Needed: the small gear of a stepped planet, 300,000 a year, for planetary stages in a bicycle hub.

It turns on a hardened 5 mm pin at an orbit radius of 24 mm, between two faces 16.7 mm apart. From the upper face, the first 7.2 mm belong to a 24-tooth wheel that must turn with it, and which is made separately and fitted at assembly. From 7.4 to 16.5 mm it meshes with a 46-tooth sun (shift −0.3) inside and a 74-tooth ring (shift +0.3) outside. Module is 0.8, pressure angle 20 degrees, and the ratio calls for 14 teeth.

The worst tooth load is 526 N, at the ring, with 2.9 N m passing between wheel and pinion. The pin then sees about 830 N. Grease lubricated.

Fourteen teeth at 20 degrees would be undercut by the hob. A profile shift of +0.3 avoids that, since (17 − 14)/17 = 0.18 is enough, and it thickens the roots.

The teeth run the whole 16.3 mm, leaving 0.4 mm of end play between the faces. The upper part then serves as a spline for the wheel, so the 2.9 N m needs no key or weld. It also lets the hob pass straight through, which a one-piece stepped gear would not.

It is cold formed as a bush in 16MnCr5, hobbed, carburised and ground in the bore. The bore is 5.05 mm, a running fit on the pin, and 2.3 mm of steel remains between it and the tooth roots. The tips are cut slightly short, at 0.9 module.

The part in CadQuery (millimetres):

```python
"""Planet pinion."""

from math import acos, cos, degrees, pi, radians, sin, tan
import cadquery as cq

MODULE, PRESSURE_ANGLE, SHIFT, BACKLASH = 0.8, 20, 0.3, 0.06
PINION = 14
PINION_W = 16.3
PINION_TIP = 0.9
PINION_BORE = 5.05


def polar(r, angle):
    return r * cos(radians(angle)), r * sin(radians(angle))


def gear(teeth, shift=0, thinned=BACKLASH, tip=1, root=1.25, rounding=0.35):
    """Involute teeth, the first on +x; tip, root and rounding are in modules."""
    pressure, pitch_r = radians(PRESSURE_ANGLE), MODULE * teeth / 2
    base, top, bottom = pitch_r * cos(pressure), pitch_r + MODULE * (shift + tip), pitch_r + MODULE * (shift - root)
    foot = max(base, bottom + rounding * MODULE)

    def flank(tooth, side, r):
        roll = acos(base / r)
        half = (pi / 2 + 2 * shift * tan(pressure) - thinned / MODULE) / teeth + tan(pressure) - pressure - tan(roll) + roll
        return polar(r, 360 * tooth / teeth + side * degrees(half))

    outline = cq.Workplane("XY").moveTo(*flank(0, -1, foot))
    for k in range(teeth):
        rise, fall = ([flank(k, side, r) for r in (foot, 0.6 * foot + 0.4 * top, top)] for side in (-1, 1))
        outline = (
            outline.threePointArc(rise[1], rise[2])
            .lineTo(*fall[2])
            .threePointArc(fall[1], fall[0])
            .threePointArc(polar(bottom, 360 * (k + 0.5) / teeth), flank(k + 1, -1, foot))
        )
    return outline.close()


pinion = (
    gear(PINION, SHIFT, tip=PINION_TIP)
    .moveTo(0, 0)
    .circle(PINION_BORE / 2)
    .extrude(-PINION_W)
)

result = pinion
```
